- Sits between a load cell and the sloping shoulder of a drone's spray tank, at the tank's rear. Two per drone, 800 a year.
- Datum: the middle of the cell's loading surface. That surface is flat and 24 mm wide. It is free from 12 mm in front of the datum to 26 mm behind, where a screw head begins. The cell is a beam bolted down at its rear: it feels only the load that lands in front of its thin neck, 14 mm behind the datum.
- The tank's shoulder passes 12.2 mm above the datum. It rises toward the rear at 30° to the cell's surface. Its flat ends 4 mm outboard of the datum, where the tank's edge rounds away at 12 mm radius.
- The tank is polyethylene, varies a little from one to the next, and is lifted out for cleaning.
- Load: about 72 N with a full tank, about 220 N in a hard landing. All of it must reach the cell.
- The slope also has to keep the tank from sliding rearward.
- Pesticide, fertiliser and wash water.

The tank's shape varies and the cell must feel all the load, so the seat has to give a little and touch nothing else. It is a solid EPDM wedge, compression moulded; that rubber stands water and most farm chemicals.

The base is 24 x 24 mm. It covers the cell's width and stays well clear of the screw head behind. It also ends 2 mm in front of the cell's neck, so that the cell feels the whole load. The top is cut at 30° to meet the shoulder, so the block is about 5 mm high in front, 12.2 mm in the middle and 19 mm at the rear. The taller rear end is what stops the tank sliding back.

The sloping face measures about 23 x 27 mm, some 610 mm², but the tank's rounded edge leaves the outer third bare until the rubber gives. In a hard landing 220 N on the other 410 mm² is 0.54 MPa, which solid rubber carries without bulging far over the cell's edge. The sides taper by 1.5° and the upright corners are rounded to 5 mm, so the piece pulls out of a simple mould. It has no holes or inserts. It is glued to the cell, because the slope pushes it rearward and it must stay there when the tank is lifted out.

The part in FreeCAD (millimetres):

```python
"""Rear tank seat."""

import math
import FreeCAD as App
import Part
from FreeCAD import Vector

SEAT_H = (7.7, 12.2)
SEAT_SLOPE = (6, -30)


def rad(degrees):
    return math.radians(degrees)


def oblong(x0, x1, y0, y1, r, z):
    """A rounded rectangular wire at height z."""
    k = r * (1 - math.sqrt(0.5))
    return Part.Wire([
        Part.LineSegment(Vector(x0 + r, y0, z), Vector(x1 - r, y0, z)).toShape(),
        Part.Arc(Vector(x1 - r, y0, z), Vector(x1 - k, y0 + k, z), Vector(x1, y0 + r, z)).toShape(),
        Part.LineSegment(Vector(x1, y0 + r, z), Vector(x1, y1 - r, z)).toShape(),
        Part.Arc(Vector(x1, y1 - r, z), Vector(x1 - k, y1 - k, z), Vector(x1 - r, y1, z)).toShape(),
        Part.LineSegment(Vector(x1 - r, y1, z), Vector(x0 + r, y1, z)).toShape(),
        Part.Arc(Vector(x0 + r, y1, z), Vector(x0 + k, y1 - k, z), Vector(x0, y1 - r, z)).toShape(),
        Part.LineSegment(Vector(x0, y1 - r, z), Vector(x0, y0 + r, z)).toShape(),
        Part.Arc(Vector(x0, y0 + r, z), Vector(x0 + k, y0 + k, z), Vector(x0 + r, y0, z)).toShape(),
    ])


def drafted(x0, x1, y0, y1, r, z0, z1, draft=1.5):
    """A solid with this oblong at z0, narrowing toward z1."""
    by = abs(z1 - z0) * math.tan(rad(draft))
    return Part.makeLoft([
        oblong(x0, x1, y0, y1, r, z0),
        oblong(x0 + by, x1 - by, y0 + by, y1 - by, r - by, z1),
    ], True, True)


end = 1
width = 24
length = 24

seat = drafted(-width / 2, width / 2, -length / 2, length / 2, 5, 0, 2 * SEAT_H[end])

# everything above the sloping seat face
above = Part.makeBox(2 * width, 2 * length, length, Vector(-width, -length, 0))
above.Placement = App.Placement(
    Vector(0, 0, SEAT_H[end]), App.Rotation(Vector(1, 0, 0), -SEAT_SLOPE[end])
) * above.Placement

result = seat.cut(above)
Part.show(result)
```
